Two small cameras measure distance together, and this piece must keep them aimed alike while the drone's plastic skin flexes round them. Take the midpoint between the two keys as datum, with x along the pair.

Each camera is a 10 mm cylinder of up to 1.6 g with a flat rear shoulder. On the shoulder stands a key, 6 mm along x, 2.4 mm across and 1.5 mm high. The keys' centres lie at x ±20 mm; the lens axes run parallel, 1.7 mm to one side of them. The key sets the camera's rotation, the shoulder its direction. Both cameras are bonded on.

The skin may hold the piece only over its middle 14 mm. Loads are the cameras' own weight, at five times gravity in a hard landing, and rotor vibration. There are three pairs of this kind in each craft: 60,000 pieces a year.

Both cameras should sit on one flat face, so a plain strip does the job. At 60,000 a year it is stamped from 1.5 mm aluminium 5052-H32, with outline and windows cut in a die and no bends to disturb the flatness.

The strip is 49.4 x 5.4 mm with 1 mm corners. Two windows of 6.06 x 2.46 mm, 40 mm apart, take the keys with 0.03 mm a side for glue. Along each window 1.47 mm of metal remains, about the sheet's thickness, which punches cleanly; at the ends it is 1.67 mm.

The thickness equals the key's height, so the keys end flush with the back. The load is tiny: 1.6 g at five times gravity is 0.08 N at each end. The middle is left plain for the skin's hold, and the ends stand free.

CAD program (FreeCAD, mm):

```python
"""Stereo bar."""

import FreeCAD as App
import Part
from FreeCAD import Vector

SIDES = (1, -1)
STEREO_Y = (19.5, 59.5)
KEY = (6, 2.4)
BAR_W = 5.4
BAR_T = 1.5
BAR_END = 4.7


def pairs(*places):
    """Each place, and its twin at -x."""
    return [(side * x, *rest) for x, *rest in places for side in SIDES]


def pad(width, height, radius, place=(0, 0)):
    x, y = place
    block = Part.makeBox(width, height, BAR_T, Vector(x - width / 2, y - height / 2, 0))
    corners = [e for e in block.Edges if e.BoundBox.ZLength > BAR_T / 2]
    return block.makeFillet(radius, corners)


STEREO_BASE = STEREO_Y[1] - STEREO_Y[0]
KEY_WINDOW, WINDOW_CORNER, BAR_CORNER = tuple(size + 0.06 for size in KEY), 0.4, 1


def straight_bar(base):
    """Outline and windows."""
    return (base + 2 * BAR_END, BAR_W), pairs((base / 2, 0))


def flat_bar(plan, windows):
    bar = pad(*plan, BAR_CORNER)
    return bar.cut([pad(*KEY_WINDOW, WINDOW_CORNER, place) for place in windows])


result = flat_bar(*straight_bar(STEREO_BASE))
Part.show(result)
```
